One pad of a crate tipper turns freely with the crate. This part carries the pad in two ball bearings. Distances run from the pad's back, away from the crate.

- Pad: centring hole 18 mm in diameter, 3 deep; two M5 screws, 34 mm apart, come through from the front.
- Bearings: two 6204 side by side, 9 to 37 mm back. The inner rings have a 20 mm bore and are 28.6 mm across.
- Housing: 47 mm bore from 3 mm back. A circlip in it, 7 to 9 mm back, has lugs that reach in to 36 mm diameter.
- Thrust towards the bearings: 900 N, up to 20 mm off the axis.
- Crate's weight and a plate pressing on it: 325 N across the axis, 13 mm in front of the pad's back.
- The pad must not pull off when the grip opens.
- Ten a year.

Thrust off the axis gives 900 x 0.02 = 18 N m, and the cross load adds 325 x 0.029 = 9 N m at the first bearing. A 20 mm shaft sees about 35 MPa, so plain C45 is ample. It is turned from bar and zinc plated.

A 44 mm flange, 6 mm thick, backs the pad and holds two M5 threads. It fits inside the housing's mouth with 1.5 mm all round. A 17.9 mm spigot, 2.5 mm long, centres the pad without touching the bottom of its hole.

From 6 to 9 mm back the shaft is only 26 mm across. This shoulder passes through the housing's circlip and presses on the first inner ring without reaching the seal. The thrust goes through it.

The seat is 20.01 mm, a light press fit in both bearings. Behind them, at 37 mm, a groove 19 mm in diameter takes a standard shaft circlip, which holds the pad when the grip opens.

The part in FreeCAD (millimetres):

```python
"""Idler shaft."""

import math
import FreeCAD as App
import Part
from FreeCAD import Vector

LEAD = 0.5  # lead-in chamfer
PAD_PILOT = 18
PAD_PILOT_DEEP = 3
PAD_CIRCLE = 34
HUB_D, HUB_L, SHOULDER_D, SHOULDER_END = 44, 6, 26, 9
BEARING_ID = 20
BEARING_W = 14
SEAT_TIGHT = 0.01
PILOT_PLAY = 0.1
SHAFT_CLIP = dict(t=1.2, slot=1.3, groove=19, lug=4, b=2.6, hole=2, gap=3.6)  # DIN 471, 20
CLIP_END = 3.5


def polar(r, degrees):
    return r * math.cos(math.radians(degrees)), r * math.sin(math.radians(degrees))


PAD_SCREWS = [polar(PAD_CIRCLE / 2, a) for a in range(0, 360, 60)]
IDLER_SCREWS = PAD_SCREWS[::3]


def turned(profile):
    """A round piece from its half section, as (radius, z)."""
    points = [Vector(r, 0, z) for r, z in profile]
    face = Part.Face(Part.makePolygon(points + points[:1]))
    return face.revolve(Vector(0, 0, 0), Vector(0, 0, 1), 360)


SPIGOT_L = PAD_PILOT_DEEP - LEAD
IDLER_GROOVE = SHOULDER_END + 2 * BEARING_W


def hub_outside():
    """Spigot, hub and bearing shoulder."""
    spigot, hub = (PAD_PILOT - PILOT_PLAY) / 2, HUB_D / 2
    return [(spigot - LEAD, -SPIGOT_L), (spigot, LEAD - SPIGOT_L), (spigot, 0), (hub - LEAD, 0), (hub, LEAD), (hub, HUB_L - LEAD), (hub - LEAD, HUB_L),
            (SHOULDER_D / 2, HUB_L), (SHOULDER_D / 2, SHOULDER_END), ((BEARING_ID + SEAT_TIGHT) / 2, SHOULDER_END)]


def idler_shaft_outside():
    seat, end = (BEARING_ID + SEAT_TIGHT) / 2, IDLER_GROOVE + CLIP_END
    groove, groove_end = SHAFT_CLIP["groove"] / 2, IDLER_GROOVE + SHAFT_CLIP["slot"]
    return [*hub_outside(), (seat, IDLER_GROOVE), (groove, IDLER_GROOVE), (groove, groove_end), (seat, groove_end),
            (seat, end - LEAD), (seat - LEAD, end)]


def pad_shaft(outside, screws):
    shaft = turned([(0, outside[0][1]), *outside, (0, outside[-1][1])])
    holes = [Part.makeCylinder(5 / 2, HUB_L, Vector(x, y, 0)) for x, y in screws]
    return shaft.cut(holes)


result = pad_shaft(idler_shaft_outside(), IDLER_SCREWS)
Part.show(result)
```
